Tightened to 35 N m with a hand spanner, with MoS2 paste on its thread and thrust face, this nut pushes a belt pulley onto its taper with 9.5 kN. Taking the pulley's seat as datum, the M24 x 1 thread of the sleeve runs from 2 to 23.5 mm ahead, and a hexagon socket in the sleeve's end must stay open for a key that holds it meanwhile. The seat is a flat ring from 25 to 40 mm across at the bottom of a recess, with two M4 holes in it, and a guide disc 54.5 mm across stands round it up to 4.4 mm ahead. It works in humid air beside the belt, gets undone when the pulley is changed, and is needed 6,000 times a year.

Humid air and repeated use rule out a plated nut, so it is turned from stainless 303, which cuts well. Sleeve and pulley are stainless too, and dry they would gall against it and take up much of the torque, so thread and thrust face get fresh MoS2 paste each time the nut goes on. Thread and thrust face are cut in one chucking. That keeps them square, and the pulley is pushed on straight.

A 39 mm collar fills the recess with 0.5 mm a side and spreads the load over the seat: 9.5 kN on about 610 mm² is 16 MPa.

The collar is 10 mm high. It lifts the hexagon 5.6 mm clear of the guide disc, so a flat spanner can swing without touching it. The hexagon is 30 mm across flats and 6.5 mm high, milled on the same piece, with its corners turned off at 20°.

The whole nut is 16.5 mm long. It engages 14.5 mm of the sleeve's thread and leaves the last 7 mm free, with the socket open at its end.

The part in build123d (millimetres):

```python
"""Clamping nut."""

from math import radians, tan
from build123d import *

LEAD = 0.5  # chamfer of the collar's outer edge at the thrust face
DRAFT = 1.5
NUT_AT = 21.5
COLLAR_END_AT, NUT_END_AT, NUT_COLLAR_D, NUT_FLATS, NUT_BLANK_D = 31.5, 38, 39, 30, 35
NUT_CROWN, COLLAR_BEVEL, COLLAR_BEVEL_ANGLE = 20, 1.4, 30
SLEEVE_THREAD = 24


def lean(height, angle=DRAFT):
    return height * tan(radians(angle))


def half_section(*points):
    """The outline (radius, z) of a body of revolution."""
    with BuildSketch(Plane.XZ) as outline:
        with BuildLine():
            Polyline(*points, close=True)
        make_face()
    return outline.sketch


def nut_crown():
    """The turned outline of the nut, from its top face down to the collar's rim."""
    collar, length = COLLAR_END_AT - NUT_AT, NUT_END_AT - NUT_AT
    r, blank, top = NUT_COLLAR_D / 2, NUT_BLANK_D / 2, NUT_FLATS / 2 - 0.3
    return [(top, length), (blank, length - lean(blank - top, NUT_CROWN)), (blank, collar), (r - COLLAR_BEVEL, collar), (r, collar - lean(COLLAR_BEVEL, COLLAR_BEVEL_ANGLE))]


collar, length = COLLAR_END_AT - NUT_AT, NUT_END_AT - NUT_AT
r, bore = NUT_COLLAR_D / 2, SLEEVE_THREAD / 2
with BuildPart() as nut:
    revolve(half_section((bore, 0.3), (bore + 0.3, 0), (r - LEAD, 0), (r, LEAD), *nut_crown()[::-1], (bore + 0.3, length), (bore, length - 0.3)), Axis.Z)
    with BuildSketch(Plane.XY.offset(collar)):
        Circle(r)
        RegularPolygon(NUT_FLATS / 2, 6, major_radius=False, mode=Mode.SUBTRACT)
    extrude(amount=length - collar, mode=Mode.SUBTRACT)

result = nut.part
```
